Inside a painting robot's base, supply cables are plugged to the robot's own. One panel carries all the connectors; 400 robots a year.

From the panel's centre, seen from outside, in mm:
- It lies between the base's 138 square window (corner radius 30) and a terminal box with the same opening. Gaskets reach 4 beyond the opening on both sides.
- The box's eight M6 screws pass through at (±83, 0), (0, ±83) and (±75, ±75).
- The panel must stay put with the box removed. The box can be relieved for screw heads.
- Power feed-through: body 79 × 75 centred at (23, -12), fixing holes 43 above and below that.
- Signal feed-through M20 × 1.5 at (46, 51); air union M12 × 1.5 at (16, 48).
- On the inner face: cable clamp posts M5 at (-22, 45) and (47, -57); battery holder, M3 at (-50, ±34).
- Purge air must pass freely to a valve of 10 bore.

This panel is a flat carrier for threads, so I cut it by laser from 6 mm 6061 plate, then drill and tap it. Six millimetres give the M20 and M12 fittings four turns of thread and the M5 posts more than seven, so no nuts are needed behind it.

The outline is 184 mm square with 30 mm corners. That covers both gaskets and takes the box's eight screws in 6.6 mm holes. Two M4 screws at (40, 83) and (-40, -83) hold the panel when the box is off.

The power feed-through gets an 80 × 76 mm window, 0.5 mm clear all round, with tapped M4 holes above and below.

Two 16 mm vents on the left let the purge air through. Together they open 400 mm², five times the valve's bore, so the panel doesn't throttle the flow.

The part in CadQuery (millimetres):

```python
"""Connector plate."""

import cadquery as cq

CLEAR = {4: 4.5, 6: 6.6}  # ISO 273
SIDE_COVER = 184
SIDE_COVER_R = 30
BASE_LANES = {"air": (-16, 48), "signal": (-46, 51)}
BASE_POSTS = [(22, 45), (-47, -57)]

CONNECTOR_SCREWS = [(40, 83), (-40, -83)]
CONNECTOR_T = 6
ENTRIES = {lane: (-x, y) for lane, (x, y) in BASE_LANES.items()}
POWER_IN = (23, -12)
BATTERY_AT = (-50, 0)
VENTS = [(-42, y) for y in (-52, 52)]
POWER_HOLES = [(POWER_IN[0], POWER_IN[1] + y) for y in (-43, 43)]
BATTERY_HOLES = [(BATTERY_AT[0], BATTERY_AT[1] + y) for y in (-34, 34)]
VENT_D = 16

power_window = (
    cq.Workplane("XY")
    .center(*POWER_IN)
    .rect(80, 76)
    .extrude(CONNECTOR_T)
    .edges("|Z")
    .fillet(8)
)

casting = (
    cq.Workplane("XY")
    .rect(SIDE_COVER, SIDE_COVER)
    .extrude(CONNECTOR_T)
    .edges("|Z")
    .fillet(SIDE_COVER_R)
    .cut(power_window)
)

result = (
    casting.faces(">Z")
    .workplane(origin=(0, 0, 0))
    # side screws
    .polarArray(166 / 2, 0, 360, 4)
    .hole(CLEAR[6])
    .rarray(150, 150, 2, 2)
    .hole(CLEAR[6])
    # connector screws
    .pushPoints(CONNECTOR_SCREWS)
    .hole(CLEAR[4])
    # vents
    .pushPoints(VENTS)
    .hole(VENT_D)
    # signal bushing
    .pushPoints([ENTRIES["signal"]])
    .hole(20)
    # air inlet
    .pushPoints([ENTRIES["air"]])
    .hole(12)
    # power bushing
    .pushPoints(POWER_HOLES)
    .hole(4)
    # posts
    .pushPoints([(-x, y) for x, y in BASE_POSTS])
    .hole(5)
    # battery
    .pushPoints(BATTERY_HOLES)
    .hole(3)
)
```
